The front end of a walking robot's body holds two hip holders and a distance sensor. Take the body centre as datum, y rearward, z from the hip servos' ears.

- Hips: axes at (±76, −125), turned 40° forward. Each holder has a tongue 12 mm wide, z −2 to 5.6, from 41 to 49.5 mm inboard, with a threaded cross hole at 45.5, z 2. Its push is below 40 N. Three flat leads pass under it.
- Base plate: top face z −29.6, M3 screws 45.5 inboard of each hip, ±11 aside.
- Sensor: two cans, 16 mm in diameter, 12 long and 26 apart, at z −10.5, looking forward and slightly proud. Board 45 × 20 mm, two 1.8 mm tapping screws at (20.5, 8) and (−20.5, −8) from its centre. On the cans' side a crystal, 10 mm wide and 4 mm high, stands 3.5 mm off the board, 7.5 mm below its centre.
- Lid: a hook 30 mm wide slides 4 mm under the roof's rear edge at y −77, its top at z 18.2.

Five a year, used indoors.

Hips and sensor share one PLA print. It is printed on its roof, with the inside open to the rear and below.

The front wall is 10.5 mm thick, from y −108 to −97.5. The sensor's board lies against its back, so the 12 mm cans pass through and stand 1.5 mm proud. The wall also gives the two tapping screws pilots 8 mm deep without breaking through. At 20 % infill the thickness costs little plastic. The can bores are 16.4 mm, and a recess clears the crystal between them.

The corner faces stand square to the hips. Each has a pocket for the tongue, whose play lies on the side away from the cross screw's head, so the screw clamps it without a gap. A gate 14 mm wide below it passes the leads.

The roof is 2.4 mm thick, with its underside at z 18.6, which leaves the hook 0.4 mm. Four inserts take the base-plate screws.

The model, in CadQuery:

```python
"""Nose."""

import math
import cadquery as cq

CORNER_HIP_X, CORNER_HIP_Y, CORNER_HIP_ANGLE = 76, 125, 40
MIDDLE_HIP_X = 99
M3_CLEAR = 3.4
M3_HEAD_CLEAR = 6.2
INSERT_D = 4
INSERT_HOLE = 8.5
PLAY, LEAD_IN, WALL = 0.2, 0.5, 2.4
HOLDER_IN = -41
HOLDER_W = 30
HOLDER_T = 5.6
TONGUE_W = 12
TONGUE_BOTTOM = -2
PIN_X, PIN_Z, PIN_SEAT, PIN_L = -45.5, 2, 16.5, 25
FLOOR, SEAM, ROOF = -29.6, 7, 21
BODY_HALF_L = 108
POST_OUT, POST_IN = HOLDER_IN - PLAY, -50
POST_SCREWS = [(PIN_X, 11), (PIN_X, -11)]
CABLE_GATE_W, CABLE_GATE_TOP, GATE_FLARE = 14, -8, 1.5
NOSE_BACK, NOSE_TOP_FRONT, NOSE_TOP_FACET, NOSE_TOP_SIDE = -77, -105, -46, 6
CAN_D = 16
CAN_PITCH = 26
CAN_Z = -10.5
CAN_L = 12
CAN_PROUD = 1.5
SENSOR_Y = -BODY_HALF_L - CAN_PROUD + CAN_L
SENSOR_SCREWS = [(20.5, 8), (-20.5, -8)]
SENSOR_PILOT, SENSOR_PILOT_DEPTH = 1.45, 8


def polar(r, angle):
    return r * math.cos(math.radians(angle)), r * math.sin(math.radians(angle))


def both_sides(points):
    """A closed outline from its half at +x."""
    return [*points, *((-x, y) for x, y in reversed(points))]


def corner_point(u, v=None, y=None):
    """Plan position of a point u along the left front holder, and v across it or at a given y."""
    c, s = polar(1, CORNER_HIP_ANGLE)
    if v is None:
        v = (y + CORNER_HIP_Y + u * s) / c
    if u is None:
        u = (v * c - y - CORNER_HIP_Y) / s
    return CORNER_HIP_X + u * c + v * s, -CORNER_HIP_Y - u * s + v * c


def hip(x, y, angle):
    return cq.Location((x, y, 0), (0, 0, 1), angle)


HOLDERS = {
    "right front": (hip(-CORNER_HIP_X, -CORNER_HIP_Y, 180 + CORNER_HIP_ANGLE), 1),
    "right middle": (hip(-MIDDLE_HIP_X, 0, 180), 1),
    "right rear": (hip(-CORNER_HIP_X, CORNER_HIP_Y, 180 - CORNER_HIP_ANGLE), -1),
    "left front": (hip(CORNER_HIP_X, -CORNER_HIP_Y, -CORNER_HIP_ANGLE), -1),
    "left middle": (hip(MIDDLE_HIP_X, 0, 0), -1),
    "left rear": (hip(CORNER_HIP_X, CORNER_HIP_Y, CORNER_HIP_ANGLE), 1),
}
NOSE_LEGS = [leg for leg in HOLDERS if "front" in leg]


def post_screws(legs):
    return [(HOLDERS[leg][0] * cq.Location((x, y, 0))).toTuple()[0][:2] for leg in legs for x, y in POST_SCREWS]


def pin_seat(leg):
    """A workplane at the seat of the cross screw's head, with +z toward the head."""
    place, side = HOLDERS[leg]
    axis = place * cq.Location((PIN_X, 0, PIN_Z), (1, 0, 0), -90 * side)
    return cq.Workplane(cq.Plane(axis * cq.Location((0, 0, PIN_SEAT))))


NOSE_SCREWS = post_screws(NOSE_LEGS)


def post_cuts(leg):
    """What a hip post loses: the pocket for the tongue, the cable gate, and the cross screw's hole.

    The pocket has all its play on the far side: the screw draws the tongue hard against the cheek under its head."""
    place, hand = HOLDERS[leg]
    half, low = TONGUE_W / 2 + PLAY, TONGUE_BOTTOM - PLAY
    pocket = (  # its floor is a vee, which prints without support
        cq.Workplane("YZ", origin=(POST_IN - 4, -hand * PLAY, 0))
        .polyline(both_sides([(half - 4, low - 4), (half, low), (half, HOLDER_T + PLAY)]))
        .close()
        .extrude(POST_OUT - POST_IN + 5)
    )
    side = CABLE_GATE_W / 2
    gate = (  # its mouth is flared, so that the leads pass no sharp edge
        cq.Workplane(cq.Plane((0, 0, FLOOR), (0, -1, 0), (0, 0, 1)))
        .polyline(both_sides([(side, POST_IN - 4), (side, POST_OUT - GATE_FLARE), (side + GATE_FLARE + 1, POST_OUT + 1)]))
        .close()
        .extrude(CABLE_GATE_TOP - FLOOR)
    )
    return (
        cq.Workplane(obj=pocket.union(gate).val().moved(place))
        .union(pin_seat(leg).circle(M3_CLEAR / 2).extrude(-(PIN_L + 1.5)))
        .union(pin_seat(leg).circle(M3_HEAD_CLEAR / 2).extrude(10))
    )


def nose_outline(front, facet, side):
    return both_sides([corner_point(facet, y=front), corner_point(facet, side), corner_point(None, side, NOSE_BACK)])


def nose_skin():
    """The nose's outer shape: upright to the seam, faceted above it."""
    low = nose_outline(-BODY_HALF_L, POST_OUT, HOLDER_W / 2)
    return (
        cq.Workplane("XY", origin=(0, 0, FLOOR))
        .polyline(low)
        .close()
        .workplane(offset=SEAM - FLOOR)
        .polyline(low)
        .close()
        .workplane(offset=ROOF - SEAM)
        .polyline(nose_outline(NOSE_TOP_FRONT, NOSE_TOP_FACET, NOSE_TOP_SIDE))
        .close()
        .loft(ruled=True)
    )


inner_side = HOLDER_W / 2 - WALL

# The room inside is open to the rear and below.
shoulder = corner_point(POST_IN, inner_side)
room = (
    cq.Workplane("XY", origin=(0, 0, FLOOR))
    .polyline(both_sides([corner_point(POST_IN, y=SENSOR_Y), shoulder, (shoulder[0], NOSE_BACK)]))
    .close()
    .extrude(SEAM - FLOOR)
)
attic = (
    cq.Workplane("XY", origin=(0, 0, SEAM))
    .polyline(nose_outline(SENSOR_Y, POST_IN, inner_side))
    .close()
    .workplane(offset=ROOF - WALL - SEAM)
    .polyline(nose_outline(SENSOR_Y, POST_IN, NOSE_TOP_SIDE - 1.2))
    .close()
    .loft(ruled=True)
)
nose = nose_skin().cut(room).cut(attic)

for leg in NOSE_LEGS:
    nose = nose.union(pin_seat(leg).circle(M3_HEAD_CLEAR / 2 + 0.2).extrude(-6))
for leg in NOSE_LEGS:
    nose = nose.cut(post_cuts(leg))

sensor = cq.Workplane("XZ", origin=(0, SENSOR_Y, CAN_Z))
cans = sensor.pushPoints([(-CAN_PITCH / 2, 0), (CAN_PITCH / 2, 0)])
nose = (
    nose.cut(cans.circle(CAN_D / 2 + PLAY).extrude(CAN_L))
    .cut(cans.circle(CAN_D / 2 + PLAY + LEAD_IN).extrude(LEAD_IN, taper=45))
    .cut(sensor.pushPoints(SENSOR_SCREWS).circle(SENSOR_PILOT / 2).extrude(SENSOR_PILOT_DEPTH))
    .cut(sensor.moveTo(0, -7.5).rect(11, 5).extrude(4.5))  # room for the module's crystal
    .cut(cq.Workplane("XY", origin=(0, 0, FLOOR)).pushPoints(NOSE_SCREWS).circle(INSERT_D / 2).extrude(INSERT_HOLE))
)

result = nose
```
